- Connects a bought wheel to the axle of a skid-steered barn robot.
- Datum: the axle's collar face, measured outward. The axle is 20 mm in diameter, ends at 25.5 mm and has an M8 thread in its end.
- The axle carries a 6 × 6 × 22 mm parallel key from 1.5 to 23.5 mm, whose top is 12.5 mm from the axis.
- The wheel has a 4 mm steel disc with its inner face at 10 mm, a 40 mm pilot hole and four 8 mm bolts on a 64 mm circle. The space inside its rim is 121 mm wide.
- A shaft seal's cap, 66 mm in diameter, ends 4 mm behind the datum and should be shielded from thrown dirt.
- Torque up to 76 N m, reversing. Wheel load up to 490 N, with up to 390 N sideways at the tyre's tread, 125 mm from the axis.
- Wet slurry and ammonia. 240 a year.

The key decides the material. At 76 N m it pushes with 76,000 / 10 = 7,600 N. It bears on the hub over 2.5 mm of height and 16 mm of straight length, so the pressure is 190 MPa, and it reverses. That is too near the yield of 6061, while 7075-T6 has ample reserve and is still light.

The hub is turned from bar. A flange 84 mm across and 10 mm thick puts the wheel disc where it belongs and gives the M8 bolts 10 mm of thread. It also reaches 9 mm beyond the seal cap all round, so it throws dirt clear of it.

A 39.9 mm spigot centres the wheel. It runs out to 26 mm, 0.5 mm past the axle's end, so an end washer clamps the hub and not the axle. The tyre's side load tips the hub with 390 × 0.125 = 49 N m, which the long bore and this clamp take together. The broached keyway leaves about 7 mm of wall in the spigot. Anodising protects the surface.

CAD program (build123d, mm):

```python
"""Hub."""

import math
from collections import namedtuple
from build123d import *

HUB_FLANGE = 10
HUB_L = 26
PITCH = {3: 0.5, 4: 0.7, 5: 0.8, 6: 1, 8: 1.25, 12: 1}
BOTTOM = (Align.CENTER, Align.CENTER, Align.MIN)


def circle(d, count, start=0):
    return [(d / 2 * math.cos(a), d / 2 * math.sin(a)) for a in (math.radians(start + 360 * k / count) for k in range(count))]


WHEEL_BOLTS = circle(64, 4, 45)
Holes = namedtuple("Holes", "plane spots d depth thread blind ream sink", defaults=(0, False, False, 0))


def tapped(plane, spots, m, depth, blind=True):
    return Holes(plane, spots, round(m - PITCH[m] + 0.01, 1), depth + 3 * PITCH[m] if blind else depth, (m, depth), blind)


def top(z):
    return Plane.XY.offset(z)


def drill(*rows):
    for row in rows:
        r, point = row.d / 2, row.d / 2 / math.tan(math.radians(59)) * row.blind
        mouth = [(row.thread[0] / 2, 1), (row.thread[0] / 2, -row.thread[1])] if row.thread else [(r, 1)]
        if row.sink:
            mouth = [(row.sink / 2, 1), (row.sink / 2, 0), (r, r - row.sink / 2)]
        step = [(r, -row.thread[1])] if row.thread else []
        foot = [*step, (r, -row.depth)] if row.blind else [(mouth[-1][0], -row.depth - 0.01)]
        cutter = Solid.revolve(Face(Wire.make_polygon([(x, 0, z) for x, z in [(0, 1), *mouth, *foot, (0, foot[-1][1] - point)]])), 360, Axis.Z)
        add([row.plane.location * Pos(x, y) * cutter for x, y in row.spots], mode=Mode.SUBTRACT)


def blocks(spots, l, w, z0, z1, plane=Plane.XY, mode=Mode.ADD):
    with Locations(*[plane.location * Pos(x, y, z0) for x, y in spots]):
        Box(l, w, z1 - z0, align=BOTTOM, mode=mode)


def stepped(start, outside, inside=(), edge=0.5):
    """Half section (r, z) of a turned piece from its steps (diameter, z where it ends); each outer corner has a lead-in chamfer."""
    def stairs(steps):
        return [p for (d, z), z0 in zip(steps, [start, *(z for _, z in steps)]) for p in (Vector(d / 2, z0), Vector(d / 2, z))]
    points, section = stairs(outside) + stairs(inside or [(0, outside[-1][1])])[::-1], []
    for a, p, b in zip(points[-1:] + points, points, points[1:] + points[:1]):
        if p.X and (p - a).cross(b - p).Z > 0 and min((p - a).length, (b - p).length) > 2 * edge > 0:
            section += [p + (a - p).normalized() * edge, p + (b - p).normalized() * edge]
        else:
            section.append(p)
    return [(round(p.X, 4), round(p.Y, 4)) for p in section]


def outline(points, plane=Plane.XZ):
    with BuildSketch(plane) as sketch:
        with BuildLine():
            Polyline(*points, close=True)
        make_face()
    return sketch.sketch


HUB_SECTION = stepped(0, [(84, HUB_FLANGE), (39.9, HUB_L)], [(20, HUB_L)])
HUB_HOLES = [tapped(top(HUB_FLANGE), WHEEL_BOLTS, 8, HUB_FLANGE, blind=False)]
HUB_KEYWAY = (6, 12.8)  # DIN 6885

width, reach = HUB_KEYWAY
with BuildPart() as hub:
    revolve(outline(HUB_SECTION), Axis.Z)
    blocks([(reach / 2, 0)], reach, width, 0, HUB_L, mode=Mode.SUBTRACT)
    drill(*HUB_HOLES)

result = hub.part
```
